A robot's control desk has a square key between two arrow keys. It passes a finger's push through the lid to a switch on the board behind.

Datum: the lid's outer face at the key's centre, z outward; y points to one arrow key.

- Lid: 3 mm thick. The opening is 11.8 wide in x; in y it is shared with the arrow keys, whose feet begin at y ±6.2.
- Switch button: 3.5 mm across, top at z -5, 0.25 travel, 1.6 N.
- The key lies loose on the button. It must not fall out, and the lid must not hold it down.
- It should be easy to find by touch.
- Behind the lid, 20 mm is free in x.

Indoor use, many fingers. 60 a year.

Sixty small keys a year are cheapest printed, and resin gives the smooth face that a finger expects. The supports go under the flange, out of sight.

The body is 11.2 mm square. That leaves 0.3 mm to the lid on each side and 0.6 mm to each arrow key. It stands 2.5 mm above the lid, with its upper edge rounded to 1.4 mm.

A flange at the foot traps the key. It can only grow sideways, because the arrow keys begin just above and below; so it is 14.2 mm wide and no longer than the key. That puts 1.2 mm of it behind the lid on each side.

The foot rests on the button at z -5. The flange is 1.6 mm thick and ends at z -3.4, so 0.4 mm stays free under the lid and the switch is never held pressed.

The model, in CadQuery:

```python
"""Square key."""

import cadquery as cq

LID_T = 3
KEY_LIFT = 0.4  # between a key's flange and the lid, so that no key is held down
KEY_H = 2.5
KEY_D = 11.2
BOSS_H = 9
TACT_SWITCH_H = 7  # height of the button's top over the board
KEY_FOOT = LID_T + BOSS_H - TACT_SWITCH_H  # from the desk's face down to the switch's button
outline = cq.Sketch().rect(KEY_D, KEY_D).vertices().fillet(1.5).reset()
flange = cq.Sketch().rect(KEY_D + 3, KEY_D).vertices().fillet(1).reset()

key = (
    cq.Workplane("XY", origin=(0, 0, -KEY_FOOT))
    .placeSketch(outline)
    .extrude(KEY_FOOT + KEY_H)
    .faces(">Z")
    .edges()
    .fillet(1.4)
)
key = key.union(
    cq.Workplane("XY", origin=(0, 0, -KEY_FOOT))
    .placeSketch(flange)
    .extrude(KEY_FOOT - LID_T - KEY_LIFT)  # trapped under the lid
)

result = key
```
